Main brush housing for a robot vacuum, 50,000 a year. It surrounds the brush, leads the air to the dust bin and floats on the floor. x is from the robot's middle, y forward of the brush axis, heights above the floor.

- Brush: 21.4 radius over its tufts, axis at 21.5, x −76 to 74. A 14 mm square bearing block sits at x −87 to −78.5.
- Drive: bolts to a face at x = 79.5, screws at (y −3.3, height 57.8) and (34, 34.4); a 24.8 mm boss enters round the axis. Its motor, 27.7 mm across and centred on (20.1, 53.7), reaches inward from the face to x = 41.5, and its tags to x = 38.
- Air outlet: 78 × 18, rearward at y = −24, heights 33 to 51.
- Chassis saddles for the swing axis: y = 46, height 20, x 42 to 48.6 each side, grooves 4.24 wide.
- Lower guard: hooks at x −62 and 60, catches at x −46 and 44, on ledges at height 14.7.

It swings 4 degrees up and 2.5 down, where it must land on the chassis floor at 13.7. A threshold pushes it with 20 N.

Everything that must stay in line with the brush goes into one ABS moulding, mostly 1.8 to 2 mm thick and open downward.

An arch of 21.6 mm radius covers the tufts with 0.2 mm to spare, so little air slips over the top. Behind it a hood gathers the air from 142 mm wide at the bottom to 82 mm at the roof, just wider than the outlet.

The end wall at the drive side is 3.8 mm thick and carries a flange with both screw points. At the other end a slot takes the bearing block from below.

Two arms reach forward and end in 4 mm pins for the saddles. With 10 N on each, 3.4 mm out from the arm, a pin sees about 5 MPa. Lugs at the rear stand 3.6 mm above the chassis floor and land on it at 2.5 degrees. They double as the outer sides of the loops that hold the guard's catches.

The outlet and the drive's face look sideways, so the mould needs two slides.

The model, in build123d:

```python
"""Roller housing."""

from functools import cache
from math import cos, radians, sin, tan
from build123d import *

WALL = 2
THIN = 1.8
ROOT_R = 0.5
DRAFT = 0.6
PILOT = 1.7
FLOOR = 13.7
ROLLER_Y = 6
ROLLER_Z = 21.5
TUNNEL_R = 21.6
FLOAT_Y = 52
FLOAT_Z = 20
FLOAT_SINK = 2.5
FLOAT_ARM = (39, 42)
FLOAT_PIN = (4, 48.4)
LUG_Y = -30.3
DRIVE_X = 79.5
DRIVE_ANGLE = 58
DRIVE_EARS = [(29, 22), (29, -22)]
HOUSING_FOOT, HOUSING_LEDGE, HOOK_X = 12.5, 14.7, (-62, 60)
MOUTH_HALF, MOUTH_Z, DUCT_BACK, DUCT_TOP = 39, (33, 51), -24.2, 53.6
TAB_X = (-46, 44)


def polar(r, angle, at=(0, 0)):
    return at[0] + r * cos(radians(angle)), at[1] + r * sin(radians(angle))


def spot(place, x=0, y=0, z=0):
    """A point of a placed piece, in the frame in which its place is given."""
    return tuple(round(v, 2) for v in (place * Pos(x, y, z)).position)


UNIT = Pos(0, ROLLER_Y)
DRIVE = UNIT * Plane((DRIVE_X, 0, ROLLER_Z), x_dir=(0, *polar(1, DRIVE_ANGLE)), z_dir=(1, 0, 0)).location


def rect(x0, x1, y0, y1, r=0):
    with BuildSketch() as sketch:
        with Locations(((x0 + x1) / 2, (y0 + y1) / 2)):
            RectangleRounded(abs(x1 - x0), abs(y1 - y0), r) if r else Rectangle(abs(x1 - x0), abs(y1 - y0))
    return sketch.sketch


def disc(d, *centres):
    with BuildSketch() as sketch:
        with Locations(*(centres or [(0, 0)])):
            Circle(d / 2)
    return sketch.sketch


def outline(points, r=0, grow=0):
    with BuildSketch() as sketch:
        Polygon(*points, align=None)
        if grow:
            offset(amount=grow, kind=Kind.INTERSECTION)
        if r:
            fillet(sketch.vertices(), r)
    return sketch.sketch


def joined(*sketches):
    with BuildSketch() as sketch:
        for one in sketches:
            add(one)
    return sketch.sketch


def both(sketch):
    """The sketch and its mirror image on the other side."""
    return joined(sketch, sketch.mirror(Plane.YZ))


def drafted(sketch, base, tip, draft=DRAFT, plane=Plane.XY):
    """The sketch extruded from base to tip, narrowing by the draft."""
    way = plane.z_dir * (1 if tip > base else -1)
    neutral, solids = Plane(plane.origin + plane.z_dir * base, z_dir=way), []
    for face in sketch.faces():
        solid = Solid.extrude(plane.offset(base) * face, way * abs(tip - base))
        solids.append(solid.draft([f for f in solid.faces() if abs(f.normal_at().dot(way)) < 0.5], neutral, draft) if draft else solid)
    return Part(solids)


def pad(sketch, base, tip, draft=DRAFT, plane=Plane.XY):
    add(drafted(sketch, base, tip, draft, plane))


def pocket(sketch, mouth, floor, draft=DRAFT, plane=Plane.XY):
    add(drafted(sketch, mouth, floor, draft, plane), mode=Mode.SUBTRACT)


def holes(d, centres, z0, z1, plane=Plane.XY):
    pocket(disc(d, *centres), z0, z1, 0, plane)


def cut(solid):
    add(solid, mode=Mode.SUBTRACT)


def corners(solid, hollow=True):
    """The sharp edges of a solid: its inside corners, or else its outside ones."""
    owners = {}
    for face in solid.faces():
        for edge in face.edges():
            owners.setdefault(edge, []).append((face.normal_at(edge @ 0.5), edge % 0.5))
    turn = lambda near, far: near[0].cross(near[1]).dot(far[0]) * (1 if hollow else -1)
    return ShapeList(edge for edge, pair in owners.items() if len(pair) == 2 and turn(*pair) > 0.7)


def longer(edges, length):
    return edges.filter_by(lambda edge: edge.length > length)


def tunnel(r):
    """An arch round the roller, whose sides lean by one degree."""
    y, z = polar(r, 1, (0, ROLLER_Z))
    foot = y + (z - HOUSING_FOOT) * tan(radians(1))
    with BuildSketch() as sketch:
        with BuildLine():
            ThreePointArc((y, z), (0, ROLLER_Z + r), (-y, z))
            Polyline((-y, z), (-foot, HOUSING_FOOT), (foot, HOUSING_FOOT), (y, z))
        make_face()
    return sketch.sketch


def mouth(grow=0):
    return rect(-MOUTH_HALF - grow, MOUTH_HALF + grow, MOUTH_Z[0] - grow, MOUTH_Z[1] + grow, 3 + grow)


DRIVE_FIXINGS = [spot(UNIT.inverse() * DRIVE, *at)[1:] for at in DRIVE_EARS]
CAP_X, CAP_HALF, TAB_HALF = (-87, -78.5), 7, 10.5


def at_tabs(half, y0, y1, places=TAB_X):
    return joined(*(rect(x - half, x + half, y0, y1) for x in places))


@cache
def roller_housing_blank():
    top, end, stem, hinge_y = DUCT_TOP, DRIVE_X - 3.8, (-85, -83), FLOAT_Y - ROLLER_Y
    ends = lambda x0, x1: drafted(rect(x0, x1, -50, 60), HOUSING_FOOT, 65)
    duct = lambda half, back, front, roof: (
        drafted(outline([(-half, HOUSING_FOOT), (half, HOUSING_FOOT), (half - 0.3, 26), (half - 30, roof), (30 - half, roof), (0.3 - half, 26)]), -10, 30, 0, Plane.XZ)
        & drafted(outline([(back, HOUSING_FOOT), (front + 0.5, HOUSING_FOOT), (front, roof - 12), (front - 11, roof), (back + 0.45, roof)]), -80, 80, 0, Plane.YZ))
    with BuildPart() as room:
        add(drafted(tunnel(TUNNEL_R), -100, 100, 0, Plane.YZ) & ends(-92.2, end))
        add(duct(71, DUCT_BACK + WALL, 1, top - WALL))
        pocket(rect(*stem, -30, 30) + rect(-93, CAP_X[0] - 0.2, -1, 1), 45, HOUSING_FOOT)  # seat and end stop of the bearing cap
        pad(rect(stem[0] - 1, stem[1] + 1, -CAP_HALF - 0.25, CAP_HALF + 0.25), HOUSING_FOOT, ROLLER_Z + CAP_HALF + 0.1)
    with BuildPart() as housing:
        add(drafted(tunnel(TUNNEL_R + THIN), -100, DRIVE_X, 0, Plane.YZ) & ends(-94, 90))
        add(duct(73, DUCT_BACK, 3, top))
        flange = outline([(-20, 30), (-8.5, 61.5), (0.8, 61.5), (2.6, 47), (9, 38.5), (37.5, 38.5), (38, HOUSING_LEDGE), (24.5, HOUSING_LEDGE), (24.4, HOUSING_FOOT), (20, HOUSING_FOOT)])
        add(drafted(flange, end - 1, DRIVE_X, 0, Plane.YZ) & ends(end, 90))
        for (y, z), foot in zip(DRIVE_FIXINGS, (ROLLER_Z + TUNNEL_R, HOUSING_LEDGE)):  # ribs that take the gear case's screws
            pad(rect(end - 1.8, end + 2, y - 2.5, y + 2.5), foot, z + 2.6)
        # Trailing arms with their pins
        arm = outline([(15, HOUSING_FOOT), (24.4, HOUSING_FOOT), (24.6, 15), (36, FLOAT_Z), (hinge_y + 1.9, FLOAT_Z), (hinge_y + 1.8, FLOAT_Z + 3.5), (15, 34)])
        add(drafted(both(rect(*FLOAT_ARM, 0, 50)), HOUSING_FOOT, 35) & drafted(arm, -50, 50, 0, Plane.YZ))
        for side in (-1, 1):
            pad(disc(FLOAT_PIN[0], (hinge_y, FLOAT_Z)), side * (FLOAT_ARM[0] - 0.5), side * FLOAT_PIN[1], 0, Plane.YZ)
        # Ledges for the guard's hooks and loops for its tabs; the loops' tails are lugs that land on the chassis floor
        pad(joined(at_tabs(6.5, 22, 26.2, HOOK_X), at_tabs(TAB_HALF + 2.8, -32.6, -23) - at_tabs(TAB_HALF + 0.6, -30.2, -20)), HOUSING_FOOT, HOUSING_LEDGE, 0)
        lug = FLOOR + (FLOAT_Y - LUG_Y) * sin(radians(FLOAT_SINK))
        tail = outline([(-23, HOUSING_FOOT + 1), (-32.6, HOUSING_FOOT + 1), (-32.6, lug), (LUG_Y - ROLLER_Y, lug), (LUG_Y - ROLLER_Y + 0.05, lug + 2.5), (-23, lug + 6)])
        add(drafted(at_tabs(1, -40, -20, (TAB_X[0] - TAB_HALF - 1.7, TAB_X[1] + TAB_HALF + 1.7)), HOUSING_FOOT, 30) & drafted(tail, -70, 70, 0, Plane.YZ))
        cut(room.part)
        pocket(tunnel(12.7), end - 1, DRIVE_X, 0, Plane.YZ)
        fillet(longer(corners(housing.part), 15).filter_by(lambda edge: edge.center().Y > DUCT_BACK + 3), ROOT_R)
    return housing.part


with BuildPart() as housing:
    add(roller_housing_blank())
    pocket(mouth(), 26, 21, 0, Plane.XZ)
    holes(PILOT, DRIVE_FIXINGS, DRIVE_X, DRIVE_X - 6, Plane.YZ)

result = housing.part
```
